Two of these side plates, one vehicle's worth, join the tow boss of a sonar vehicle to an upright flange in its nose. All three are welded together. Heights are from the body's axis, distances ahead from the flange's front face.

- Flange: 210 mm wide, from −465 to +465 mm.
- Boss: a stainless block 170 mm wide, between the webs, from 25 to 145 mm ahead and from −495 to −415 mm.
- Above −85 mm, foam stands 108 mm to each side of the middle plane, and more foam begins 179 mm ahead.

Size the pair for a 50 kN pull straight ahead, 605 mm below the axis. The flange is bolted to the frame at about −394 mm and steadied at +360 mm. So the pair bends with 10.6 kN m at the lower bolts, falling evenly to nothing at the upper ones. It floods with sea water.

The bending moment draws the shape: deepest at the lower bolts, then tapering to the top. Each web is 12 mm stainless 316, cut by laser and welded to boss and flange of the same steel.

At the lower bolts it is 160 mm deep. Two webs there have a section modulus of 2 × 12 × 160² / 6 = 102,000 mm³, so 10.6 kN m gives about 103 MPa, half the yield of 205, without counting the flange. From 280 mm below the axis the front edge slopes back to 35 mm at the top. At the axis the web is still 112 mm deep and the stress is again about 100 MPa, so little metal is idle.

The foot laps the boss by 50 mm of height and stands 15 mm past its front for the weld. With its inner face on the boss, the web's outer face lies at 97 mm, clear of the foam and 8 mm inside the flange's edge.

CAD program (build123d, mm):

```python
"""Strut web, drawn lying flat: x counts ahead from the flange's front face, y up from the body's axis."""

from math import acos, atan2, cos, degrees, hypot, radians, sin
from build123d import *

PLATE = 12  # the web's thickness
STRUT_Z = 465
STRUT_DEPTH = 160
Z = Vector(0, 0, 1)


def polar(r, angle):
    return r * cos(radians(angle)), r * sin(radians(angle))


def taut(*discs):
    """The outline of a band drawn taut round discs (x, y, radius), listed anticlockwise."""
    pairs = list(zip(discs, discs[1:] + discs[:1]))
    normals = [degrees(atan2(b[1] - a[1], b[0] - a[0]) - acos((a[2] - b[2]) / hypot(b[0] - a[0], b[1] - a[1]))) for a, b in pairs]
    with BuildSketch() as sketch:
        with BuildLine():
            for (a, b), normal, following in zip(pairs, normals, normals[1:] + normals[:1]):
                Line(*[Vector(disc[:2]) + Vector(polar(disc[2], normal)) for disc in (a, b)])
                if b[2]:
                    CenterArc(b[:2], b[2], normal, (following - normal) % 360)
        make_face()
    return sketch.sketch


with BuildPart() as plate:
    extrude(taut((0, -STRUT_Z, 0), (STRUT_DEPTH - 20, 20 - STRUT_Z, 20), (STRUT_DEPTH - 20, -280, 20), (20, STRUT_Z - 20, 15), (0, STRUT_Z - 5, 0)), PLATE, dir=Z)

result = plate.part
```
